Between a cart's lower hood and its upper floor runs an open slot through which laser scanners look out. This wall closes half of the space behind the slot and lets cooling air in. From the cart's centre and the floor: the hood is 1.5 mm 5052 aluminium with its top at z 146.5, and the upper floor's underside is at z 212. The wall follows the hood's opening, 220.5 mm out along one side and 376.5 mm out at the tail, with the corner between them cut at 45°. The other half meets it at the two far corners. A 72 mm scanner stands at x 390, y 241 and sees 270°. A 50 mm fan, with screws on a 40 mm square and a 3 mm filter in front, must blow in. The wall bears no weight. 200 a year, in dusty halls.

One strip of 1.5 mm 5052 makes the wall: it is laser-cut, bent 45° twice and welded to the hood, which is the same alloy. It is 65 mm high and ends 0.5 mm under the upper floor, so the floor never rests on it.

The outer faces lie at 222 and 378 mm. That is 19 and 12 mm behind the scanner's axis, so neither wall cuts into its 270°. The 80 mm corner cut makes room for the scanner's body and leaves a flat about 113 mm long.

That flat is where the fan goes, at mid-height, well clear of the bends. Five slots, 30 × 4 mm, let the air through: narrow enough to keep fingertips off the blades, with 2.5 mm of metal between them. Four 3.4 mm holes on the 40 mm square take the fan's screws, which also hold the filter.

CAD program (build123d, mm):

```python
"""Waist rear, drawn half a turn about the cart's vertical axis from its place: its tail wall is at -x, its cut corner at -x and -y. The floor is z = 0."""

import math
from build123d import *

CLEAR = {3: 3.4, 4: 4.5, 5: 5.5, 6: 6.6, 8: 9, 10: 11}  # ISO 273 medium
SKIN = 1.5
HOOD_TOP = 146.5
FLOOR_Z = 212
WAIST_X, WAIST_Y, WAIST_CUT, WAIST_TOP = 378, 222, 80, FLOOR_Z - 0.5
FAN_Z = 179
FAN_BOLTS = 40
FAN_SLOTS = (5, 6.5, 30, 4)
Z = Vector(0, 0, 1)


def facing(origin, z, x=None):
    """A place whose z axis points along z."""
    return Location(Plane(origin, x_dir=x, z_dir=z))


def sheet_section(middle, thickness, radius=None):
    """The section of a bent sheet, from the corners of its middle line."""
    with BuildSketch() as section:
        with BuildLine():
            FilletPolyline(*middle, radius=(radius or thickness) + thickness / 2)
        trace(line_width=thickness)
    return section.sketch


def waist_line(inset):
    """Half of the waist in plan: the side wall, the corner that is cut away for the scanner, and the tail wall."""
    x, y, cut = WAIST_X - inset, WAIST_Y - inset, WAIST_CUT - inset * (2 - math.sqrt(2))
    return [(x, -y), (cut - x, -y), (-x, cut - y), (-x, y)]


def waist_corner(z, aside=0):
    """On the outside of the cut corner."""
    return facing((WAIST_CUT / 2 - WAIST_X, WAIST_CUT / 2 - WAIST_Y, z), (-1, -1, 0), (1, -1, 0)) * Pos(aside, 0, 0)


def make_waist_half():
    corners = waist_line(SKIN / 2)
    corners[0], corners[-1] = (WAIST_X, corners[0][1]), (corners[-1][0], WAIST_Y - SKIN)
    with BuildPart() as waist:
        extrude(Plane.XY.offset(HOOD_TOP) * sheet_section(corners, SKIN), WAIST_TOP - HOOD_TOP, dir=Z)
    return waist.part


count, pitch, length, width = FAN_SLOTS
with BuildPart() as waist:
    add(make_waist_half())
    with BuildSketch(Plane(waist_corner(FAN_Z))):
        with GridLocations(0, pitch, 1, count):
            SlotOverall(length, width)
        with GridLocations(FAN_BOLTS, FAN_BOLTS, 2, 2):
            Circle(CLEAR[3] / 2)
    extrude(amount=-SKIN, mode=Mode.SUBTRACT)

result = waist.part
```
